Three 12 kV busbars leave a gas tank through its side wall. Design the insulating body that holds their three copper cores gas-tight and receives plug-in couplers from outside.

The datum is the wall's inner face, with plus into the tank. Axes are 150 mm apart.
- Wall holes: 59 mm, notched above and below, 17 mm wide and 69 mm over, for a blanking plug's lugs. On the wall lies a 10 mm steel seat, 440 × 100, with 70 mm bores and M8 holes 110 mm to each side of the middle axis and 36 mm above and below.
- Gasket rings 83/73 mm, 4 mm thick, to be squeezed to 3.
- Coupler cones: 44 mm at 0, 32 mm at 52.5, plus 0.6 mm of rubber.
- Unused sockets take blanking plugs with the same cone. A plug's steel cap, 53 mm inside and 68 mm over its lugs, turns behind the wall and needs the first 3 mm.
- Cores: a cup 50/45 mm from 30.5 to 58.5, then a 28 mm shank. The bar bolts on at 97.5, where a fault pushes 660 N sideways. It lies on a flat of the core, which faces the tank's back on either wall.
- An insulating sheet lies 31 mm above the axes and needs support.

Left and right walls both need it. 1,800 a year.

One epoxy casting holds all three cores, made by pressure gelation round them. The resin grips each cup inside and out, which keys it gas-tight.

The flange is 436 × 96 mm and 23 mm thick, stiff enough to press three gasket rings with only four bolts. Small lands at the bolts touch the seat when the rings are at 3 mm, so nobody can crush them. The bolt heads are sunk into the flange. Gas pressure pushes the flange outward, on to its seal.

Each socket follows the coupler's cone without the 0.6 mm, which becomes the rubber's squeeze. Its nose is only 52 mm across for the first 4 mm, so a blanking plug's cap can turn round it. The barrels are about 58 mm across. At the flange, 660 N × 61.5 mm gives 41 N m and about 3 MPa in the resin.

With the cores' flats to the back, the casting stands one way up on the left wall and the other way up on the right. Pads on the barrels reach 31 mm both above and below the axes, so the same casting carries the sheet on either wall.

The model, in build123d:

```python
"""Bus bushing."""

from functools import cache
from build123d import *

def grid(us, vs):
    return [(u, v) for u in us for v in vs]


def both(size, about=0):
    return (about - size, about + size)


POLE_PITCH = 150
BUS_BOLT = 97.5
BUS_SOCKETS = grid((-POLE_PITCH, 0, POLE_PITCH), [0])
BUS_SCREWS = grid(both(110), both(36))
BUS_FLANGE = (436, 96)
BUS_HOLE = 59
BUS_CONE = (44, 32, 52.5)
BUS_CUP = (50, 45, 22)
SEAT_BORE, BUS_RING, BUS_GASKET, BUS_BACK = 70, (83, 73), (4, 3), 36  # the gasket: as cut, and squeezed
BARRIER_PAD = 31
GASKET, FLANGE, SEAT_T = 2, 14, 10
BUS_STOP = 15


def discs(d, spots=((0, 0),)):
    with BuildSketch() as sketch:
        with Locations(*spots):
            Circle(d / 2)
    return sketch.sketch


def boxes(w, h, spots=((0, 0),), r=0):
    with BuildSketch() as sketch:
        with Locations(*spots):
            RectangleRounded(w, h, r) if r else Rectangle(w, h)
    return sketch.sketch


def slots(length, width, spots, angle=0):
    with BuildSketch() as sketch:
        with Locations(*spots):
            SlotOverall(length, width, rotation=angle)
    return sketch.sketch


def outline(points):
    """A polygon; a third number rounds that corner."""
    corners = [p[:2] for p in points]
    if sum(a[0] * b[1] - a[1] * b[0] for a, b in zip(corners, corners[1:] + corners[:1])) < 0:
        corners.reverse()
    with BuildSketch() as sketch:
        Polygon(*corners, align=None)
        for u, v, r in (p for p in points if len(p) == 3):
            fillet(sketch.vertices().sort_by_distance((u, v, 0))[0], r)
    return sketch.sketch


def pad(sketch, start, end, axis="z", mode=Mode.ADD):
    """Extrudes along an axis; the sketch's u and v are the two other axes, in alphabetical order."""
    low, high = sorted((start, end))
    plane = {"x": Plane.YZ.offset(low), "y": Plane.XZ.offset(-high), "z": Plane.XY.offset(low)}[axis]
    extrude((plane * sketch).faces(), high - low, dir=plane.z_dir, mode=mode)


def cut(sketch, start, end, axis="z"):
    pad(sketch, start, end, axis, Mode.SUBTRACT)


def turn(points, at=Location(), mode=Mode.ADD):
    """Revolves a half section of (diameter, z) or (diameter, z, corner radius) about z."""
    section = Plane.XZ * outline([(d / 2, *rest) for d, *rest in points])
    revolve((at * section).faces(), Axis.Z.located(at), mode=mode)


CLAMP_Z = GASKET + FLANGE
SOCKET_FLOOR = BUS_CONE[2]


def bus_core(at=Location(), mode=Mode.ADD):
    """Its cup screens the tip of the cone, and keys it gas-tight in the resin."""
    z, end, (outside, inside, deep) = SOCKET_FLOOR, BUS_BOLT + 14, BUS_CUP
    turn([(0, z), (inside, z, 1), (inside, z - deep, 1), (outside, z - deep, 1), (outside, z + 6, 3), (28, z + 6, 2), (28, end, 3), (0, end)], at, mode)


@cache
def make_bus_bushing():
    """Three inner cones on one stiff flange, in which the bolts' heads are sunk; pads on the barrels carry the barrier."""
    face = SEAT_T + BUS_GASKET[1]
    with BuildPart() as piece:
        pad(boxes(*BUS_FLANGE, r=30), face, BUS_BACK)
        cut(slots(42, 22, [(x, y + (10 if y > 0 else -10)) for x, y in BUS_SCREWS], 90), SEAT_T + CLAMP_Z, BUS_BACK)
        pad(discs(BUS_STOP, BUS_SCREWS), SEAT_T, face)
        pad(boxes(16, 2 * BARRIER_PAD, BUS_SOCKETS, 2), BUS_BACK, 60)
        for at in BUS_SOCKETS:
            turn([(0, 0), (52, 0), (52, 4), (SEAT_BORE - 1, 4), (SEAT_BORE - 1, SEAT_T + 0.5), (BUS_RING[1] - 1, SEAT_T + 0.5), (BUS_RING[1] - 1, BUS_BACK),
                  (BUS_HOLE - 1, BUS_BACK), (57, 80, 8), (0, 80)], Pos(*at))
            turn([(0, 0), (BUS_CONE[0], 0), (BUS_CONE[1], SOCKET_FLOOR), (0, SOCKET_FLOOR)], Pos(*at), Mode.SUBTRACT)
            bus_core(Pos(*at), Mode.SUBTRACT)
        cut(discs(9, BUS_SCREWS), SEAT_T, SEAT_T + CLAMP_Z)
    return piece.part


result = make_bus_bushing()
```
